Design the upper half of a slide-in battery pack for a small quadcopter. It closes the cell's tray, houses a protection board and presents its socket to the aircraft. Origin: middle of the duct rims' plane, z up, +y to the rear, the way the pack comes out.

- Tray: 22.4 x 28 mm outside, radius 1.6, mouth 21 x 26.6, rim at z -9.2, centred at y 5.1; PA6, closed for good.
- Board: 9 x 18.8 x 0.8, underside at z -8.9, centred at y 6.9, pressed upward by foam. Its socket, 4.6 wide, reaches z -5.9 and faces forward at y -3.3.
- Frame: ducts and two rails (beyond x ±9.7, y -8.2 to 3.8) have undersides at z -8.4. At y 17 the way between two cheeks, which also reach down to z -8.4, is 11.2 wide, under a bar at z -4.9. The header's body ends at y -3.7.

When the pack is pulled out against its latch, the rails press down on the front with up to 17 N. 100,000 a year.

Only 0.8 mm separates the tray's rim from the ducts, so the plate is 0.7 mm thick. A slant at its front edge leads it under the rails. The rails' 17 N presses the lid onto the tray, not off it.

The board and socket need more height, so a spine 10.8 mm wide rises to z -5.1. Its walls pass the cheeks with 0.2 mm a side, and its top passes the bar with 0.2 mm above. The fillet round its foot is only 0.2 mm, which keeps it within the play: one of 0.45 mm would leave just 0.03 mm a side at the cheeks' lower edges, and jam there if the pack rises the 0.1 mm to the ducts. Its front wall is open for the socket. Four small ledges inside hold the board down against the foam.

PA6 matches the tray, so the two can be welded ultrasonically. The lid's rim is 0.2 mm a side larger than the mouth over a depth of 0.7 mm, and that stock melts into a shear joint. A tapered lead-in below it centres the lid first. The socket's opening runs down to the lid's underside, so the injection mould pulls straight, without slides.

The part in build123d (millimetres):

```python
"""Battery lid."""

from math import radians, tan
from build123d import *

DRAFT = 0.7
SLOPE = tan(radians(DRAFT))
DUCT_BOTTOM = -8.4
PCB_T = 0.8
CELL = (20, 25, 8)
CELL_PLAY = (1, 1.6)  # at the seam; the floor still takes the largest cell, 20.5 x 26
PACK_WALL, PACK_R, PACK_FRONT, PACK_TOP = 0.7, 1.6, -8.9, DUCT_BOTTOM - 0.1
PACK_W, PACK_L = (size + play + 2 * PACK_WALL for size, play in zip(CELL, CELL_PLAY))
NOSE = (1.2, 0.4)
WELD_STOCK, WELD_DEPTH, WELD_LEAD_IN = 0.2, 0.7, 0.3  # shear joint: interference a side, and the depth that melts
SEAM = PACK_TOP - PACK_WALL
PACK_Y = PACK_FRONT + PACK_L / 2
SPINE_W, SPINE_FRONT, SPINE_REAR, SPINE_TOP = 10.8, -3.4, 17.2, -5.1
GUARD_W, GUARD_L, GUARD_Z = 9, 18.8, -8.9  # protection board
GUARD_Y = (SPINE_FRONT + SPINE_REAR) / 2
RECEPTACLE = (4.6, 5.6, 2.2)


def drafted(width, length, z_wide, z_narrow, at=(0, 0), radius=0):
    """A block that is width x length at z_wide and tapers by the draft toward z_narrow."""
    less = abs(z_narrow - z_wide) * SLOPE
    with BuildPart() as block:
        for z, inset in ((z_wide, 0), (z_narrow, less)):
            with BuildSketch(Plane.XY.offset(z)), Locations(at):
                if radius:
                    RectangleRounded(width - 2 * inset, length - 2 * inset, radius - inset)
                else:
                    Rectangle(width - 2 * inset, length - 2 * inset)
        loft(ruled=True)
    return block.part


def spine_room():
    return drafted(SPINE_W - 2 * PACK_WALL, SPINE_REAR - SPINE_FRONT - 2 * PACK_WALL, SEAM, SPINE_TOP - PACK_WALL, (0, GUARD_Y))


def spine_mouth():
    """The opening for the socket in the spine's front wall."""
    return Solid.make_box(RECEPTACLE[0] + 0.2, 2, SPINE_TOP - PACK_WALL - SEAM, Plane((-RECEPTACLE[0] / 2 - 0.1, SPINE_FRONT - 0.5, SEAM)))


with BuildPart() as lid:
    with BuildSketch(Plane.XY.offset(SEAM)), Locations((0, PACK_Y)):
        RectangleRounded(PACK_W, PACK_L, PACK_R)
    extrude(amount=PACK_WALL)
    with BuildSketch(Plane.YZ):
        run, drop = NOSE  # lead-in under the rails
        Polygon((PACK_FRONT, PACK_TOP - drop), (PACK_FRONT + run, PACK_TOP), (PACK_FRONT, PACK_TOP), align=None)
    extrude(amount=PACK_W, both=True, mode=Mode.SUBTRACT)
    # The rim is wider than the tray's mouth by the stock that the weld melts; its lead-in centres it
    for z, more in ((SEAM, WELD_STOCK), (SEAM - WELD_DEPTH, WELD_STOCK), (SEAM - WELD_DEPTH - WELD_LEAD_IN, -0.1)):
        with BuildSketch(Plane.XY.offset(z)), Locations((0, PACK_Y)):
            RectangleRounded(PACK_W - 2 * (PACK_WALL - more), PACK_L - 2 * (PACK_WALL - more), PACK_R - PACK_WALL + more)
    loft(ruled=True)
    with BuildSketch(Plane.XY.offset(SEAM)), Locations((0, PACK_Y)):
        RectangleRounded(PACK_W - 4 * PACK_WALL, PACK_L - 4 * PACK_WALL, 0.3)
    extrude(amount=-WELD_DEPTH - WELD_LEAD_IN, mode=Mode.SUBTRACT)
    add(drafted(SPINE_W, SPINE_REAR - SPINE_FRONT, PACK_TOP, SPINE_TOP, (0, GUARD_Y), 0.6))
    fillet(lid.faces().filter_by(Axis.Z).filter_by_position(Axis.Z, PACK_TOP - 0.01, PACK_TOP + 0.01)[0].inner_wires()[0].edges(), 0.2)  # within the play between the cheeks
    add([spine_room(), spine_mouth()], mode=Mode.SUBTRACT)
    # Four ledges hold the protection board down
    with BuildSketch(Plane.XY.offset(GUARD_Z + PCB_T)), Locations((0, GUARD_Y)), GridLocations(GUARD_W - 0.2, GUARD_L - 6, 2, 2):
        Rectangle(1, 0.8)
    extrude(amount=SPINE_TOP - PACK_WALL / 2 - GUARD_Z - PCB_T)

result = lid.part
```
